Students land a 790 g quadcopter hard, and the end of each arm needs a replaceable shield that is also its landing foot. The arm is 6 mm thick and its underside is 5 mm above the ground. Taken from the motor's axis, its nose reaches 21.2 mm outward. It is 6.4 mm wide at the tip and 13.6 mm wide from 17.5 mm inward, up to shoulders at 11.5 mm where it widens to 23.6 mm; the inner corners there have a 1.2 mm radius. Four M3 motor screws on a 16 mm circle, at 45 degrees to the arm's line, come from below. Each has a 5.7 mm head, 1.65 mm high, and a metal sleeve with a 6 mm barrel and a 7 mm flange 0.8 mm thick, 2.9 mm long in all, which bears on the arm. The motor shaft's retaining screw, with a 4.7 mm head, must be reachable on the axis. The worst knock is a 1 m drop onto one corner, 7.7 J, on turf. The colleges will take 12,000 a year.

TPU takes knocks without cracking, and 12,000 a year pay for a mould. The guard is a 5 mm pad under the motor, joined to a rim that stands 6 mm up round the arm's nose. The rim is about 2 mm thick and covers the nose's edge over the sheet's full thickness, where a blow would start to split it. Underneath, the nose slopes upward so that it slides over the ground. The inner corners at the rim's two ends have a 1 mm chamfer over the rim's full height: left sharp, they would run up to 0.35 mm into the radii at the arm's shoulders.

Each sleeve sits in a 5.8 mm bore, 0.2 mm tight. The floor under its flange is 2.3 mm thick, but the sleeve leaves only 2.1 mm, so the soft floor is squeezed by 0.2 mm and can't rattle. The screw heads end 0.45 mm above the guard's underside.

A central hole, 6.2 mm at its narrowest, gives access to the shaft screw. Apart from the short sleeve bores, the walls have about 1 degree of draft. Whether the arm survives the full 7.7 J remains to be tested.

The model, in build123d:

```python
"""Arm guard. About the motor's axis; z = 0 lies against the arm's underside."""

import math
from build123d import *

PLATE_Z, PLATE_T = 2.5, 2.5
ARM_Z, ARM_T = PLATE_Z + PLATE_T, 6
DRAFT = 1
LEAD_IN = 0.3
MOTOR_CIRCLE = 16  # the "16 x 16" motor mount: four M3, 16 between opposite holes
MOTOR_SQUARE = MOTOR_CIRCLE / math.sqrt(2)
NOSE = [(21.2, 3.2, 1.5), (17.5, 6.8, 1.5)]
SLEEVE_BARREL, SLEEVE_FLANGE_T, SLEEVE_SQUEEZE = 6, 0.8, 0.2
SCREW_SLEEVE = (7, 2.9, 3.6)
GUARD_RIM = [(23.3, 4, 1.5), (18.3, 9, 1.5)]
GUARD = [*GUARD_RIM, (13.6, 9.3, 1), (11.6, 12, 3), (5, 12, 4), (-1, 10.4, 8), (-10.4, 10.4, 4.6)]
HIGH = (Align.CENTER, Align.CENTER, Align.MAX)
CUT = Mode.SUBTRACT


def level(z):
    return Plane.XY.offset(z)


def across(y):
    return Plane.XZ.offset(-y)


def both_y(half):
    """An outline that is symmetric about y = 0, from its +y half."""
    return [*half, *((p[0], -p[1], *p[2:]) for p in reversed(half))]


def pairs(*points):
    return [(s * x, y) for x, y in points for s in (1, -1)]


def square(size, y=0):
    return pairs((size / 2, y - size / 2), (size / 2, y + size / 2))


def anticlockwise(points):
    area = sum(p[0] * q[1] - q[0] * p[1] for p, q in zip(points, points[1:] + points[:1]))
    return points if area > 0 else points[::-1]


def corners(points):
    """Each corner with the unit ways to the corner before and after it, and its radius."""
    points = anticlockwise(list(points))
    spots = [Vector(*p[:2]) for p in points]
    for k, (point, spot) in enumerate(zip(points, spots)):
        yield spot, (spots[k - 1] - spot).normalized(), (spots[(k + 1) % len(spots)] - spot).normalized(), point[2] if len(point) > 2 else 0


def inset(points, by):
    """The same outline, moved inward."""
    moved = []
    for spot, back, on, r in corners(points):
        first, second = Vector(back.Y, -back.X), Vector(-on.Y, on.X)
        spot += (first + second) * (by / (1 + first.dot(second)))
        moved.append((spot.X, spot.Y, r and max(r - math.copysign(by, by * on.cross(back).Z), 0.3)))
    return moved


def rounded(points):
    """For each (x, y) corner its point or, if a third number rounds it, the start, middle and end of its arc."""
    turns = []
    for spot, back, on, r in corners(points):
        half = math.radians(back.get_angle(on)) / 2
        reach = r / math.tan(half)
        turns.append((spot + back * reach, spot + (back + on).normalized() * (r / math.sin(half) - r), spot + on * reach) if r else (spot,))
    return turns


def outline(points, plane=Plane.XY):
    """A sketch through such corners."""
    turns = rounded(points)
    with BuildSketch(plane) as sketch:
        with BuildLine():
            for turn, following in zip(turns, turns[1:] + turns[:1]):
                if len(turn) == 3:
                    ThreePointArc(*turn)
                Line(turn[-1], following[0])
        make_face()
    return sketch.sketch


def drafted(points, start, end, plane=level, angle=DRAFT):
    """The two sketches of a wall that narrows from start to end."""
    return [outline(inset(points, 0), plane(start)), outline(inset(points, abs(end - start) * math.tan(math.radians(angle))), plane(end))]


def turned(points):
    """A half section (radius, z), to be revolved about z."""
    return outline(points, Plane.XZ)


def sleeve_seat(flange, length, _):
    """The room for a sleeve in a soft floor whose face is z = 0, with a lead-in from below."""
    r, floor = SLEEVE_BARREL / 2 - 0.1, SLEEVE_FLANGE_T - length - SLEEVE_SQUEEZE
    with BuildPart() as part:
        revolve(turned([(0, 0), (r, 0), (r, floor + LEAD_IN), (r + LEAD_IN, floor), (flange / 2 + 0.05, floor), (flange / 2 + 0.12, -ARM_Z), (0, -ARM_Z)]), Axis.Z)
    return part.part


rim = [*GUARD_RIM, (11.7, 9.42, 0.4)]
room = [*NOSE, (12.7, NOSE[1][1], 0), (10.7, NOSE[1][1] + 2, 0)]  # for the arm's nose; its flare chamfers the rim's ends by 1, clear of the arm's 1.2 corner radii
with BuildPart() as part:
    loft(drafted(both_y(GUARD), 0, -ARM_Z), ruled=True)
    loft(drafted(both_y(rim), 0, ARM_T), ruled=True)
    loft(drafted(both_y(room), 0, ARM_T, angle=-DRAFT), ruled=True, mode=CUT)
    extrude(outline([(14.5, -ARM_Z), (24, -1), (24, -ARM_Z)], across(0)), 13, both=True, mode=CUT)
    with Locations(*square(MOTOR_SQUARE)):
        add(sleeve_seat(*SCREW_SLEEVE), mode=CUT)
    Cone(3.2, 3.1, ARM_Z, align=HIGH, mode=CUT)

result = part.part
```
